The turning top of a sealed rotary table, on which the user's dial plate sits. Depths are below its top face.

- Dial plate: 200 H7 centring bore; eighteen M8 on a 250 mm circle; two 8 H7 dowels there, at 90 and 270 degrees.
- A lip seal rubs on a 290 mm diameter, 3 to 13 mm down. Another, 200 outside and 12 wide, presses into the bore, 3.5 mm down.
- Gear below: seat at 27.8 in a 256 mm recess, 2.8 deep; twelve M8 from below on a 217 mm circle, every 30 degrees from 0; a 6 mm dowel there at 105 degrees, 11.3 high.
- Clear a brake cover's 190 mm rim, up to 16 mm down, and 201 mm discs, up to 20 mm down. Six ears (at 15 degrees, then every 60), 29 wide, reach radius 116.5; their M6 studs and nuts, 16 apart at radius 110, rise to 12 mm down. Under each pair of nuts lies a spacer, 29 by 13 with round ends, up to 18.2 mm down.
- 60 kN down or 3,000 Nm tilt; 800 Nm torque; hosed. 200 yearly.

The seal track decides the steel. A lip would wear a groove in soft steel, so I take 42CrMo4, which can be induction hardened on that band alone. The ring is milled from a flame-cut blank; foot, pilots and track are then ground.

The bore stays 200 mm down to 15.5 mm, where a 194 mm shoulder stops the inner seal and still clears the 190 mm cover. The foot is 255.98 mm across and locates in the gear's recess. The dowel only clocks the ring, so it gets a radial slot 1 mm longer than wide and does not fight that pilot.

Under the ring, six pockets 32 mm wide reach radius 118 and leave 1.5 mm round each ear. Deeper slots clear the nuts, leave 0.75 mm round the spacers under them, and end 1 mm above the studs. The pockets lie between the M8 screws, 8 mm from each thread. About 15,000 mm² of foot remains, so 60 kN presses with only 4 MPa.

The model, in build123d:

```python
"""Output ring. Its ground foot stands on the gear; the rotor discs' ears lie free in pockets between its screws. Its origin is the middle of the output face."""

import math
from build123d import *

FACE_Z = 73.5  # output face; this and all heights named _Z are measured from the base of the table's housing
SLIP = 0.02  # off the shaft at a pilot
PRESS = 0.02  # the dowel's play across its slot
DOWEL_SLOT = 1  # beside a pilot, a dowel stands in a radial slot that is so much longer than wide
EDGE = 0.5  # lead-ins and broken edges
PAD_Z = 13
BEARING_W = 28
BEARING_Z = PAD_Z + BEARING_W
OUTER_PCD = 217
RING_SCREWS = 12
OUTPUT_D, PILOT_D = 290, 200  # pilot H7
OUTPUT_PCD, OUTPUT_HOLES, OUTPUT_THREAD = 250, 18, (8, 14)
LOCATING_HOLE = (8, 12)  # H7, two of them
TRACK_Z, NECK_D, NECK_Z, FOOT_D, THROAT_D, THROAT_Z = 58, 266, 50, 256, 194, 54.5
RING_DOWEL, RING_DOWEL_ANGLE = (6, 16), 105  # clocks the ring to the gear
RING_DOWEL_ROOM = 12.5  # its slot's depth
INNER_SEAL = (170, PILOT_D, 12, 12)
INNER_SEAL_Z = 70
BACKING_T = 4
LINING_T = 0.55  # a facing ground to 0.5 within 0.02, on 0.05 of bonding film
FACE_GAP = 0.15  # air at each lining when the brake is free; facing, film, discs, spacers and seats stray by 0.1 together
PACK_Z = BEARING_Z + BACKING_T
SEAT_Z = PACK_Z + FACE_GAP + LINING_T  # one ground face of the gear carries the output ring and the lowest rotor disc
ROTOR_ROOM_D = 204
STRAPS = 6
EAR_R = 110
EAR_SPAN = 16
EAR_TURN = 15
EAR_POCKET, NUT_POCKET_W, NUT_POCKET_Z = (118, 32, 5.5), 14.5, 62.5  # under the output ring: out to, wide, corner radius
PITCH = {5: 0.8, 6: 1, 8: 1.25}
TAP_DRILL = {5: 4.2, 6: 5, 8: 6.8}
RING_THREAD = (8, 13)
DOWN = (Align.CENTER, Align.CENTER, Align.MAX)


def polar(radius, angle, centre=(0, 0)):
    return (centre[0] + radius * math.cos(math.radians(angle)), centre[1] + radius * math.sin(math.radians(angle)))


def on_circle(pcd, angles, centre=(0, 0)):
    return [polar(pcd / 2, angle, centre) for angle in angles]


def evenly(count, first=0):
    return [first + 360 * k / count for k in range(count)]


RING_HOLES = on_circle(OUTER_PCD, evenly(RING_SCREWS))
RING_DOWEL_HOLE = polar(OUTER_PCD / 2, RING_DOWEL_ANGLE)
DIAL_HOLES = on_circle(OUTPUT_PCD, evenly(OUTPUT_HOLES))
LOCATING_HOLES = on_circle(OUTPUT_PCD, evenly(2, 90))


def from_above(points, z):
    return [Location((x, y, z)) for x, y in points]


def from_below(points, z):
    return [Location((x, y, z), (180, 0, 0)) for x, y in points]


def drill(d, depth):
    """A hole into the face, at each current location."""
    Cylinder(d / 2, depth, align=DOWN, mode=Mode.SUBTRACT)


def pilot_depth(d, depth):
    """How deep a blind thread is drilled."""
    return depth + 3 * PITCH[d]


def tap(d, depth, drilled=None):
    drill(d, depth)
    drill(TAP_DRILL[d], drilled or pilot_depth(d, depth))


def countersink(d, size=EDGE):
    Cone(d / 2 - size, d / 2 + size, 2 * size, align=DOWN, mode=Mode.SUBTRACT)


def half_section(corners):
    """The face through (diameter, height[, chamfer]) corners that is revolved about z."""
    return Face(Wire.make_polygon([(r, 0, z) for r, z in chamfered(corners)]))


def chamfered(corners):
    """The (radius, height) points of an outline, its chamfers cut."""
    plain, points = [Vector(c[0] / 2, c[1]) for c in corners], []
    for k, corner in enumerate(corners):
        sides = (plain[k - 1], plain[(k + 1) % len(plain)])
        points += [plain[k] + (p - plain[k]).normalized() * corner[2] for p in sides] if len(corner) > 2 else [plain[k]]
    return [(p.X, p.Y) for p in points]


track, neck, foot, throat, seal, nuts = (z - FACE_Z for z in (TRACK_Z, NECK_Z, SEAT_Z, THROAT_Z, INNER_SEAL_Z - INNER_SEAL[2], NUT_POCKET_Z))
reach, width, corner = EAR_POCKET
with BuildPart() as ring:
    revolve(half_section([(PILOT_D, 0, 2 * EDGE), (OUTPUT_D, 0, 2 * EDGE), (OUTPUT_D, track), (NECK_D, track), (NECK_D, neck), (FOOT_D - SLIP, neck), (FOOT_D - SLIP, foot, EDGE),
                          (ROTOR_ROOM_D, foot), (ROTOR_ROOM_D, throat), (THROAT_D, throat), (THROAT_D, seal), (PILOT_D, seal)]), Axis.Z)
    with BuildSketch(Plane.XY.offset(foot)):
        with PolarLocations(reach - width / 2, STRAPS, EAR_TURN):
            RectangleRounded(width, width, corner)
    extrude(amount=throat - foot, mode=Mode.SUBTRACT)
    with BuildSketch(Plane.XY.offset(throat)):
        with PolarLocations(EAR_R, STRAPS, EAR_TURN):
            SlotCenterToCenter(EAR_SPAN, NUT_POCKET_W, rotation=90)
    extrude(amount=nuts - throat, mode=Mode.SUBTRACT)
    with BuildSketch(Plane.XY.offset(foot)):
        with Locations(RING_DOWEL_HOLE):
            SlotCenterToCenter(DOWEL_SLOT, RING_DOWEL[0] + PRESS, rotation=RING_DOWEL_ANGLE)
    extrude(amount=RING_DOWEL_ROOM, mode=Mode.SUBTRACT)
    with Locations(from_above(DIAL_HOLES, 0)):
        tap(*OUTPUT_THREAD)
        countersink(OUTPUT_THREAD[0])
    with Locations(from_above(LOCATING_HOLES, 0)):
        drill(*LOCATING_HOLE)
        countersink(LOCATING_HOLE[0])
    with Locations(from_below(RING_HOLES, foot)):
        tap(*RING_THREAD)

result = ring.part
```
